Two of these gears, one at each end of a three-gear train, carry the last axis's drive down the side of a robot's wrist. Each is held by a hollow bevel gear, and distances start at that gear's end face. Going in, its bore is 16 mm wide for 20 mm, then splined to 58 mm, where it ends (23 teeth, module 0.6, 20°, from 13.0 to 15.2 mm across). A 25 mm ball bearing's inner ring lies flush with the end face and must be kept from creeping out. Going out, the idler has 25 teeth, module 2, 14 mm wide from 4 to 18 mm, and stands 50 mm away; a cover lies at 24 mm. The train's ratio is 1:1. Torque reaches 30 N m both ways at 2,970 rpm, in grease. 4,000 are needed a year.

A ratio of 1:1 at 50 mm gives 25 teeth, module 2. The peak tooth force is 30 / 0.025 = 1,200 N on a 14 mm face, so I use 16MnCr5 with case-hardened teeth, honed afterwards.

Gear and shaft are one piece, because a separate hub would need a second joint in the same small space. A 28 mm shoulder rests on the bevel gear's end and overlaps the bearing's inner ring, which holds it in place.

Centring and torque are kept apart. A ground pilot of 15.98 mm runs true in the 16 mm bore, and 31 mm of hobbed spline behind it turns the bevel gear. Between them a 12.2 mm neck gives the hob its run-out and carries 84 MPa.

The shank is 57 mm long, 1 mm short of the bevel gear's far end. An M5 screw and washer there can draw the two together.

The part in build123d (millimetres):

```python
"""Wrist spur gear. z runs inward from the toothed end; the bevel gear's end face lies at z = 18."""

import functools
import math
from collections import namedtuple
from build123d import *

LEAD_IN = 0.5
PLAY = 0.04


def along_z(z, x=0, y=0, way=1):
    return Plane((x, y, z), x_dir=(1, 0, 0), z_dir=(0, 0, way))


def polar(radius, angle, about=(0, 0)):
    return about[0] + radius * math.cos(math.radians(angle)), about[1] + radius * math.sin(math.radians(angle))


Metric = namedtuple("Metric", "pitch tap_drill clear head sink key")
METRIC = {
    3: Metric(0.5, 2.5, 3.4, 5.5, 6.5, 2.5), 4: Metric(0.7, 3.3, 4.5, 7, 8, 3), 5: Metric(0.8, 4.2, 5.5, 8.5, 10, 4),
    6: Metric(1, 5, 6.6, 10, 11, 5), 8: Metric(1.25, 6.8, 9, 13, 14.5, 6), 10: Metric(1.5, 8.5, 11, 16, 17.5, 8),
    12: Metric(1.75, 10.2, 13.5, 18, 20, 10), 16: Metric(2, 14, 17.5, 24, 26, 14), 20: Metric(2.5, 17.5, 22, 30, 40, 17),
    24: Metric(3, 21, 25, 36, 40, 19), 33: Metric(2, 31, 34, 50, 60, 24),
}
Drilling = namedtuple("Drilling", "at along d depth tap tap_depth flat ream", defaults=(0, 0, False, False))


def plain_holes(face, spots, d, depth, **kind):
    return [Drilling(face.from_local_coords(p), -face.z_dir, d, depth, **kind) for p in spots]


def tapped_holes(face, spots, m, thread):
    return plain_holes(face, spots, METRIC[m].tap_drill, thread + 2 * METRIC[m].pitch, tap=m, tap_depth=thread)


CIRCLIP = {55: (52, 2), 50: (47, 2), 40: (38.5, 1.5), 25: (24.2, 1.2)}  # by shaft diameter: groove's diameter, ring's thickness
Spur = namedtuple("Spur", "module teeth start end")
WRIST_SPUR = Spur(2, 25, 0, 14)
BACKLASH = 0.05
SPLINE_MODULE, SPLINE_TEETH, SPLINE_PLAY = 0.6, {4: 66, 5: 44, 6: 23}, 0.06
HOB_RUN_OUT = 8
SplineSize = namedtuple("SplineSize", "tip relief minor major")  # diameters: two of the shaft, two of the hub
SPLINE_TIP = {4: 1.1, 5: 1.2, 6: 1.1}  # over the pitch diameter
SPLINE = {j: SplineSize(*(round(SPLINE_MODULE * teeth + over, 1) for over in (SPLINE_TIP[j], -1.6, -0.8, 1.4))) for j, teeth in SPLINE_TEETH.items()}
Round = namedtuple("Round", "outside inside start clip relief nose mouth", defaults=((), 0, None, None, None, None))  # nose, mouth: long lead-ins for seals
MITRE_PILOT, PILOT_LENGTH = 16, 18
SPUR_SPLINE = Spur(SPLINE_MODULE, SPLINE_TEETH[6], 18 + PILOT_LENGTH + HOB_RUN_OUT, 75)
WRIST_SPUR_BLANK = Round([(54, 14), (28, 18), (MITRE_PILOT - PLAY / 2, 18 + PILOT_LENGTH), (SPLINE[6].tip, SPUR_SPLINE.end)], relief=(SPLINE[6].relief, 18 + PILOT_LENGTH, SPUR_SPLINE.start))


def outline(points):
    """A polygon; a third number rounds that corner."""
    turn = sum(a[0] * b[1] - a[1] * b[0] for a, b in zip(points, [*points[1:], points[0]]))
    with BuildSketch(mode=Mode.PRIVATE) as sketch:
        Polygon(*[p[:2] for p in (points if turn > 0 else points[::-1])], align=None)
        for u, v, radius in (p for p in points if len(p) > 2):
            fillet(sketch.vertices().sort_by_distance((u, v, 0))[0], radius)
    return sketch.face()


def spin(profile, plane=Plane.XY, mode=Mode.ADD):
    """Revolves (radius, z) points about the plane's z."""
    section = Plane(plane.origin, x_dir=plane.x_dir, z_dir=-plane.y_dir) * outline(profile)
    return revolve(section, Axis(plane.origin, plane.z_dir), mode=mode)


def sleeve(outside, inside, start, end, plane=Plane.XY, mode=Mode.ADD):
    return spin([(inside / 2, start), (outside / 2, start), (outside / 2, end), (inside / 2, end)], plane, mode)


@functools.cache
def drill_shape(d, depth, tap, tap_depth, flat):
    point = 0 if flat else d / 2 / math.tan(math.radians(59))
    mouth = [(tap / 2, 0), (tap / 2, tap_depth), (d / 2, tap_depth)] if tap else [(d / 2, 0)]
    return Solid.revolve(Plane.XZ * outline([(0, 0), *mouth, (d / 2, depth), (0, depth + point)]), 360, Axis.Z)


def drill(holes):
    add([Plane(h.at, z_dir=h.along).location * drill_shape(*h[2:7]) for h in holes], mode=Mode.SUBTRACT)


def stepped(steps, start, side):
    """(radius, z) along turned steps, with a lead-in on each edge that stands out. side: 1 outside, -1 in a bore."""
    points = []
    for k, (d, end) in enumerate(steps):
        r = d / 2
        before, after = (side * (d - steps[n][0]) > 4 * LEAD_IN if 0 <= n < len(steps) else True for n in (k - 1, k + 1))
        points += [(r - side * LEAD_IN, start), (r, start + LEAD_IN)] if before else [(r, start)]
        points += [(r, end - LEAD_IN), (r - side * LEAD_IN, end)] if after else [(r, end)]
        start = end
    return points


def contours(piece):
    """The outer and the inner contour of a turned piece, both with z rising."""
    end = piece.outside[-1][1]
    inner = stepped(piece.inside, piece.start, -1) if piece.inside else [(0, piece.start), (0, end)]
    if piece.inside and piece.inside[-1][1] < end:
        d, floor = piece.inside[-1]
        inner[-2:] = [(d / 2, floor), (0, floor), (0, end)]
    outer = stepped(piece.outside, piece.start, 1)
    if piece.nose:
        outer[-2:] = [(outer[-2][0], end - piece.nose[1]), (outer[-2][0] - piece.nose[0], end)]
    if piece.mouth:
        inner[:2] = [(inner[1][0] + piece.mouth[0], piece.start), (inner[1][0], piece.start + piece.mouth[1])]
    return outer, inner


def clip_groove(piece):
    """Bottom diameter, start and end of the circlip's groove."""
    bottom, thick = CIRCLIP[round(piece.outside[-1][0])]
    return bottom, piece.clip, piece.clip + thick + 0.1


def turn(piece, shape=None):
    outer, inner = shape or contours(piece)
    spin(outer + inner[::-1])
    if piece.clip:
        sleeve(piece.outside[-1][0] + 2, *clip_groove(piece), mode=Mode.SUBTRACT)
    if piece.relief:
        sleeve(piece.outside[-1][0] + 2, *piece.relief, mode=Mode.SUBTRACT)


def gap_angle(module, teeth, backlash, r):
    """Half the angle of an involute tooth gap at a radius; 20 degrees."""
    pitch, angle = module * teeth / 2, math.radians(20)
    roll = math.acos(min(pitch * math.cos(angle) / r, 1))
    return math.degrees((math.pi * module / 2 + backlash) / (2 * pitch) + math.tan(roll) - roll - math.tan(angle) + angle)


def flank(module, teeth, backlash, count=5):
    """One side of the tooth gap that lies on +x, from the root to past the tip."""
    pitch = module * teeth / 2
    base, root, tip = pitch * math.cos(math.radians(20)), pitch - 1.25 * module, pitch + 1.15 * module
    first = max(base, root)

    def point(r):
        return polar(r, gap_angle(module, teeth, backlash, r))

    return [point(root)] * (root < base), [point(first + (tip - first) * (k / (count - 1)) ** 1.5) for k in range(count)]


def tooth_gap(module, teeth, backlash):
    foot, curve = flank(module, teeth, backlash)
    other = lambda points: [(u, -v) for u, v in points]
    with BuildSketch(mode=Mode.PRIVATE) as sketch:
        with BuildLine():
            Spline(*curve)
            Spline(*other(curve))
            Polyline(curve[0], *foot, *other(foot), other(curve)[0])
            Polyline(curve[-1], (curve[-1][0] + module, 0), other(curve)[-1])
        make_face()
    return sketch.face()


def hob(gear, backlash=None):
    """Cuts the teeth; one stands on +x."""
    gap = Solid.extrude(Pos(0, 0, gear.start) * tooth_gap(gear.module, gear.teeth, backlash or BACKLASH * gear.module), (0, 0, gear.end - gear.start))
    with PolarLocations(0, gear.teeth, 180 / gear.teeth):
        add(gap, mode=Mode.SUBTRACT)


WRIST_SPUR_HOLES = tapped_holes(along_z(SPUR_SPLINE.end), [(0, 0)], 5, 12)

with BuildPart() as gear:
    turn(WRIST_SPUR_BLANK)
    hob(WRIST_SPUR)
    hob(SPUR_SPLINE, SPLINE_PLAY)
    drill(WRIST_SPUR_HOLES)

result = gear.part
```
